- Holds a gear wheel at its distance from a ball bearing on a gearbox's output shaft.
- Datum: the gearbox's mounting face. The bearing's inner ring ends at 30 mm, the wheel's hub face is at 45 mm.
- The shaft between them measures 55.01 mm and must slide through by hand.
- The ring's face reaches from 55 to 66.6 mm across, with 0.8 mm chamfers; balls and cage lie beyond it.
- The wheel's bore is 60 mm with a 1 mm chamfer, and its hub is 90 mm across. A keyway 12 mm wide runs right through the bore and reaches 33.3 mm from the axis.
- In service: 1.8 kN of thrust, in oil.
- At assembly the wheel rests on this part while the shaft is pressed through the wheel with about 30 kN.
- Its length helps to set the shaft's end float.
- 300 a year.

The press force governs here, not the running load. The wheel's chamfered bore starts at 62 mm, so only the outer rim of the spacer's face touches it.

With 66 mm outside and 0.8 mm chamfers, contact runs from 62 to 64.4 mm, broken only by the wheel's keyway. That is 224 mm², and 30 kN gives 134 MPa, which C45 bears. At 64 mm outside only 37 mm² would be left, and nearly 820 MPa would crush the edge. Going much larger would gain nothing at the bearing, whose inner ring ends at 66.6.

The bore is 55.1, a free slide on the shaft with 0.09 mm of play. The general tolerance ISO 2768-m allows 0.3 mm either way and could leave the bore 0.21 mm too small for the shaft, so the drawing holds it to 0 to +0.1 mm. The play is then 0.09 to 0.19 mm. The length is 15 mm, with the end face held to 0.05 because it counts in the end float. The part is turned and parted from tube, which needs no tooling.

The part in FreeCAD (millimetres):

```python
"""Output spacer. z = 0 is its face on the bearing, 30 mm from the gearbox's mounting face; z runs toward the wheel."""

import FreeCAD as App
import Part
from FreeCAD import Vector

OUTPUT_BEARING = (55, 90, 18)
OUTPUT_BEARING_X = (12, 99)
OUTPUT_WHEEL_X = 45
OUTPUT_SPACER_D = 66


def sleeve(outside, bore, length, edge):
    """A turned sleeve along z from z = 0, with all four of its edges chamfered."""
    ro, ri = outside / 2, bore / 2
    points = [
        (ro - edge, 0), (ro, edge), (ro, length - edge), (ro - edge, length),
        (ri + edge, length), (ri, length - edge), (ri, edge), (ri + edge, 0),
    ]
    outline = [Vector(r, 0, z) for r, z in points]
    section = Part.Face(Part.makePolygon(outline + outline[:1]))
    return section.revolve(Vector(0, 0, 0), Vector(0, 0, 1), 360)


spacer = sleeve(OUTPUT_SPACER_D, OUTPUT_BEARING[0] + 0.1, OUTPUT_WHEEL_X - OUTPUT_BEARING_X[0] - OUTPUT_BEARING[2], 0.8)  # the bore is held to 0 to +0.1, so that it always slides on the shaft

result = spacer
Part.show(result)
```
